Insulating pressure shell for one pole of an indoor 12 kV gas breaker. Heights count from its base, radii from the pole's axis.

- Base: takes a plug 129.7 mm across, 12 thick; four M8 bolts on a 106 mm square.
- Drive side: takes a hub 59.8 across, reaching 56 in, 70 up. Its flange seats 75 from the axis, with four M8 on an 84 circle.
- Same side: one M8 point, 280 up, 78 out.
- Opposite side: 38 mm round copper conductors leave at 203 and 478 up, through faces 96 out.
- Inside: a contact support of 54.9 radius, 84 wide and cut flat 44 from the axis on the drive side, is centred and seated at 203 up, with two M6 screws at radius 49, 45 degrees to each side of the drive side. Contacts above need 76 mm clear to 478 up, plus a return path for gas.
- 2.8 bar gauge, 13.2 in a fault; 28 kV, 75 kV impulse; dust and condensation.
- Width at most 170 mm.
- 3,000 a year.

The shell must insulate, hold gas and locate the contacts, so I cast it in filled epoxy by pressure gelation round the hot copper and brass. That needs no seal where the conductors pass.

One core leaves through the base. It has 0.5 degrees of draft, narrows upward, and forms the register, of 55 mm radius, and the contact chamber together, so they share an axis. The chamber's radius starts at 41 mm, and two side channels reach 54 for the gas.

The mould halves draw apart along the conductors. Fourteen round ribs lengthen the surface path. They taper outward so that they release. The widest point is 151 mm, over the mould line.

The thinnest tube wall, beside the channels near the head, is 6.8 mm. At 13.2 bar its mean hoop stress is 1.32 × 51.7 / 6.8 = 10 MPa. Behind the drive flange the wall is 27 mm, deep enough for the 22 mm inserts.

The contact support's two M6 inserts limit the chamber's radius. They are 10 mm across, so a chamber that starts at 43.5 mm would leave only 49 − 5 − 43.5 = 0.5 mm of resin over them, a skin that is likely to crack and shed flakes among the contacts. Starting at 41 mm leaves 49 − 5 − 41 = 3 mm, and the draft still leaves 2 × (41 − 275 × tan 0.5°) = 77 mm clear at 478 up. I ask the lower conductor's designer to hollow its inner end to the same 41 mm radius and draft, so that it lies flush in the chamber's wall.

The part in CadQuery (millimetres):

```python
"""Housing."""

from math import cos, radians, sin, tan
import cadquery as cq

DRAFT, BOSS_DRAFT = 1, 3
HEIGHT, HEAD_Z, HEAD_R = 528, 476, 58.5
TUBE_R, UPPER_R = 63.5, 62.5
WAIST_R, WAIST_FROM, WAIST_FULL, WAIST_ROUND, WAIST_STEP = 69, 270, 282, 25, 312
RIB_R, RIB_PITCH, RIB_ROOT, RIB_CREST = 72, 24.5, 7, 3.2
LOWER_RIBS = [80.5 + k * RIB_PITCH for k in range(8)]
UPPER_RIBS = [339.5 + k * RIB_PITCH for k in range(6)]
SEAM_W, SEAM_H = 0.8, 0.3
BASE_X, BASE_Y, BASE_H, BASE_CORNER = 74, 72, 47, 12
CASE_BACK, CASE_FRONT, CASE_Y = 75, 13, 75
CASE_FROM, CASE_TO = 12, 99
PAD_X, PAD_Z, PAD_W, PAD_H = 78, 280, 56, 48
BOSS_X, BOSS_R = 96, 61.5
UPPER_BOSS_W, UPPER_BOSS_FROM, UPPER_BOSS_CORNER = 99, 364, 32
LOWER_ARM_Z, ARM_SPACING = 203, 275  # 12 kV breaker truck
UPPER_ARM_Z = LOWER_ARM_Z + ARM_SPACING
CORE_DRAFT, LEDGE_R, CASE_WALL = 0.5, 55, 27
CHAMBER_R, CHANNEL_R, CHANNEL_W = 41, 54, 50  # the chamber leaves 3 of resin over the ledge's inserts
PROUD = 1  # bolted faces stand clear of the resin
LEDGE_Z, CEILING_Z = LOWER_ARM_Z + PROUD, UPPER_ARM_Z + PROUD
INSERT_D = 12
LEDGE_INSERT_D = 10
INSERT_L = 22
INSERT_GROOVES, INSERT_GROOVE_W, INSERT_GROOVE_CUT, INSERT_ROUND = (8, 17), 3, 1, 3
LOWER_TERMINAL, UPPER_TERMINAL = (60, BOSS_X - 35), (50, BOSS_X + 30)  # diameter, length in the resin
STUB_OUT, STUB_IN = 12, 20  # the mould grips and seals on the terminal's stub
BEAD_TO, BEAD_H, BEAD_ROUND, TONGUE_ROUND, FLAT_ROUND = 34, 3, 2.5, 4, 2
FOOT_SCREW_R = 49
STEADY_SCREWS = [(FOOT_SCREW_R * cos(radians(a)), FOOT_SCREW_R * sin(radians(a))) for a in (135, 225)]
ARM_D = 38
BOLT_SPACING = 106
COVER_D, COVER_T, COVER_PLAY = 130, 12, 0.3
SHAFT_Z, FLANGE_PCD = 70, 84
FLANGE_W = 106
FLANGE_CORNER = 34
FLANGE_T = 7
FLANGE_X = CASE_BACK + FLANGE_T
HUB_HOLE = 60
HUB_L = 63


def along_x(x, y, z):
    return cq.Location(cq.Plane((x, y, z), (0, 0, 1), (1, 0, 0)))


AT_ARMS = [along_x(BOSS_X, 0, z) for z in (LOWER_ARM_Z, UPPER_ARM_Z)]
BASE_INSERTS = cq.Workplane("XY").rarray(BOLT_SPACING, BOLT_SPACING, 2, 2)
FLANGE_INSERTS = cq.Workplane("YZ", origin=(-CASE_BACK, 0, SHAFT_Z)).polarArray(FLANGE_PCD / 2, 0, 360, 4)
PAD_INSERT = cq.Workplane("YZ", origin=(-PAD_X, 0, PAD_Z)).pushPoints([(0, 0)])
LEDGE_INSERTS = cq.Workplane("XY", origin=(0, 0, LOWER_ARM_Z)).pushPoints(STEADY_SCREWS)


def rounded_rect(width, height, radius):
    return cq.Sketch().rect(width, height).vertices().fillet(radius).reset()


def chamber():
    """The interrupter's bore above the ledge, with a gas channel on each side"""
    plan = (
        cq.Sketch()
        .circle(CHANNEL_R)
        .rect(CHANNEL_W, 2 * LEDGE_R, mode="i")
        .circle(CHAMBER_R)
        .clean()
        .vertices()
        .filter(lambda v: abs(v.Y) > 1)
        .fillet(5)
        .reset()
    )
    return (
        cq.Workplane("XY", origin=(0, 0, LOWER_ARM_Z))
        .placeSketch(plan)
        .extrude(CEILING_Z - LOWER_ARM_Z, taper=CORE_DRAFT)
    )


def gas_room():
    """The room that the core leaves; it narrows from the base to the head"""
    wall = (  # thick wall behind the flange
        cq.Workplane("XY")
        .box(CASE_WALL, 2 * CASE_Y, HEIGHT)
        .translate((-CASE_WALL / 2, 0, 0))
        .rotate((0, 0, 0), (0, 1, 0), CORE_DRAFT)
        .translate((CASE_WALL - CASE_BACK, 0, 0))
    )
    return (
        cq.Workplane(obj=cq.Solid.makeCone(LEDGE_R + LEDGE_Z * tan(radians(CORE_DRAFT)), LEDGE_R, LEDGE_Z))
        .cut(wall)
        .union(chamber())
        .union(cq.Workplane("XY").circle(COVER_D / 2).extrude(COVER_T + COVER_PLAY))
        .union(cq.Workplane(obj=cq.Solid.makeCone(COVER_D / 2 + 1, COVER_D / 2, 2.5)))  # lead-in for the base seal
    )


def drafted_block(back, front, half_width, height, corners, edges):
    """A rounded block whose sides fall away from the mould line."""
    side = [(x, half_width - abs(x) * tan(radians(DRAFT))) for x in (front, 0, -back)]
    return (
        cq.Workplane("XY")
        .polyline([*side, *[(x, -y) for x, y in side[::-1]]])
        .close()
        .extrude(height)
        .edges("|Z and <X").fillet(corners[0])
        .edges("|Z and >X").fillet(corners[1])
        .faces("<Z").edges().fillet(edges[0])
        .faces(">Z").edges().fillet(edges[1])
    )


def insert_blank(d):
    blank = cq.Workplane("XY").circle(d / 2).extrude(INSERT_L).faces(">Z").edges().fillet(INSERT_ROUND)
    for depth in INSERT_GROOVES:
        blank = blank.cut(
            cq.Workplane("XY", origin=(0, 0, depth - INSERT_GROOVE_W))
            .circle(d / 2)
            .circle((d - INSERT_GROOVE_CUT) / 2)
            .extrude(INSERT_GROOVE_W)
        )
    return blank


def terminal_blank(d, length):
    """A stub, a bead on which the resin shrinks gas-tight, and a half-round tongue; the buried edges are rounded."""
    r, bead = d / 2, d / 2 + BEAD_H
    tongue = (
        cq.Workplane("XY", origin=(0, 0, -length))
        .circle(r)
        .extrude(length - BEAD_TO)
        .faces("<Z").edges().fillet(TONGUE_ROUND)
        .intersect(cq.Workplane("YZ").rect(2 * d, 3 * length).extrude(d))
        .faces("<X").edges("not >Z").fillet(FLAT_ROUND)
    )
    stub = (
        cq.Workplane("XY", origin=(0, 0, -BEAD_TO))
        .circle(bead)
        .extrude(BEAD_TO - STUB_IN)
        .union(cq.Workplane("XY", origin=(0, 0, -STUB_IN)).circle(ARM_D / 2).extrude(STUB_IN + STUB_OUT))
        .edges("%CIRCLE and (not >Z)")
        .fillet(BEAD_ROUND)
    )
    return tongue.union(stub)


# head
front_y = HEAD_R - BOSS_X * tan(radians(BOSS_DRAFT))
side_x, side_y = HEAD_R * sin(radians(2 * BOSS_DRAFT)), HEAD_R * cos(radians(2 * BOSS_DRAFT))
housing = (
    cq.Workplane("XY", origin=(0, 0, HEAD_Z))
    .moveTo(BOSS_X, -front_y)
    .lineTo(BOSS_X, front_y)
    .lineTo(side_x, side_y)
    .threePointArc((-HEAD_R, 0), (side_x, -side_y))
    .close()
    .extrude(HEIGHT - HEAD_Z)
    .faces(">Z").edges().fillet(1.5)
)

# ribbed tube with a smooth waist
neck = UPPER_RIBS[-1] + RIB_ROOT / 2
rise = RIB_R - UPPER_R + 1
tube = (
    cq.Sketch()
    .polygon([(0, BASE_H), (TUBE_R, BASE_H), (TUBE_R, WAIST_FROM), (WAIST_R, WAIST_FULL), (WAIST_R, WAIST_STEP),
              (WAIST_R - 1, WAIST_STEP + 1), (WAIST_R - 1, UPPER_RIBS[0]), (UPPER_R, UPPER_RIBS[0]),
              (UPPER_R, UPPER_RIBS[-1]), (UPPER_R - 1, neck), (HEAD_R, neck), (HEAD_R, HEAD_Z), (0, HEAD_Z),
              (0, BASE_H)])
    .push([(UPPER_R - 1, z) for z in LOWER_RIBS + UPPER_RIBS])
    .polygon([(0, -RIB_ROOT / 2), (rise, -RIB_CREST / 2), (rise, RIB_CREST / 2), (0, RIB_ROOT / 2),
              (0, -RIB_ROOT / 2)])
    .reset()
    .clean()
    .vertices()
    .filter(lambda v: v.X >= UPPER_R - 0.1
            and any(abs(v.Y - z) < RIB_ROOT / 2 for z in LOWER_RIBS + UPPER_RIBS))
    .fillet(1.5)
    .reset()
    .vertices(cq.selectors.NearestToPointSelector((WAIST_R, WAIST_FULL, 0)))
    .fillet(WAIST_ROUND)
    .reset()
)
housing = housing.union(cq.Workplane("XZ").placeSketch(tube).revolve(360, (0, 0, 0), (0, 1, 0)))

# base
housing = housing.union(drafted_block(BASE_X, BASE_X, BASE_Y, BASE_H, (BASE_CORNER, BASE_CORNER), (2, 2)))

# crankcase, with the flange's seat
housing = housing.union(
    drafted_block(CASE_BACK, CASE_FRONT, CASE_Y, CASE_TO - CASE_FROM, (3, 8), (2, 2.5)).translate((0, 0, CASE_FROM))
)
housing = housing.union(
    cq.Workplane("YZ", origin=(-CASE_BACK, 0, SHAFT_Z))
    .placeSketch(rounded_rect(FLANGE_W + 1, FLANGE_W + 1, FLANGE_CORNER))
    .extrude(CASE_BACK - CASE_WALL, taper=-DRAFT)
)

# support pad
housing = housing.union(
    cq.Workplane("ZY", origin=(0, 0, PAD_Z))
    .placeSketch(rounded_rect(PAD_H, PAD_W, 3))
    .extrude(PAD_X, taper=DRAFT)
)

# terminal bosses
housing = housing.union(
    cq.Workplane("YZ", origin=(0, 0, LOWER_ARM_Z))
    .circle(BOSS_R)
    .extrude(BOSS_X, taper=BOSS_DRAFT)
    .faces(">X").edges().fillet(3)
)
upper_boss_h = HEAD_Z + UPPER_BOSS_CORNER + 1 - UPPER_BOSS_FROM
housing = housing.union(
    cq.Workplane("YZ", origin=(0, 0, UPPER_BOSS_FROM + upper_boss_h / 2))
    .placeSketch(rounded_rect(UPPER_BOSS_W, upper_boss_h, UPPER_BOSS_CORNER))
    .extrude(BOSS_X, taper=BOSS_DRAFT)
)

# mould line
outline = tube.wires().val().offset2D(SEAM_H, "intersection")[0]
seam = (
    cq.Workplane("YZ", origin=(-SEAM_W / 2, 0, 0))
    .placeSketch(cq.Sketch().face(outline))
    .extrude(SEAM_W)
    .mirror("XZ", union=True)
)
for reach, start, end in ((BASE_Y, 2.5, BASE_H), (CASE_Y, CASE_FROM + 2.5, CASE_TO - 3), (HEAD_R, HEAD_Z, HEIGHT - 2)):
    seam = seam.union(
        cq.Workplane("XY", origin=(0, 0, start))
        .box(SEAM_W, 2 * (reach + SEAM_H), end - start, centered=(True, True, False))
    )
housing = housing.union(seam)

# gas room and shaft opening
housing = housing.cut(gas_room())
housing = housing.cut(cq.Workplane("YZ", origin=(-FLANGE_X, 0, SHAFT_Z)).circle(HUB_HOLE / 2).extrude(HUB_L))
housing = housing.cut(  # lead-in for the hub's seal
    cq.Workplane(obj=cq.Solid.makeCone(HUB_HOLE / 2 + 1, HUB_HOLE / 2, 3,
                                       cq.Vector(-CASE_BACK, 0, SHAFT_Z), cq.Vector(1, 0, 0)))
)
for places, d in ((BASE_INSERTS, INSERT_D), (FLANGE_INSERTS, INSERT_D), (PAD_INSERT, INSERT_D),
                  (LEDGE_INSERTS, LEDGE_INSERT_D)):
    blank = insert_blank(d).val()
    housing = housing.cut(places.eachpoint(lambda loc: blank.moved(loc), useLocalCoordinates=True))
for place, size in zip(AT_ARMS, (LOWER_TERMINAL, UPPER_TERMINAL)):
    housing = housing.cut(cq.Workplane(obj=terminal_blank(*size).val().moved(place)))

result = housing
```
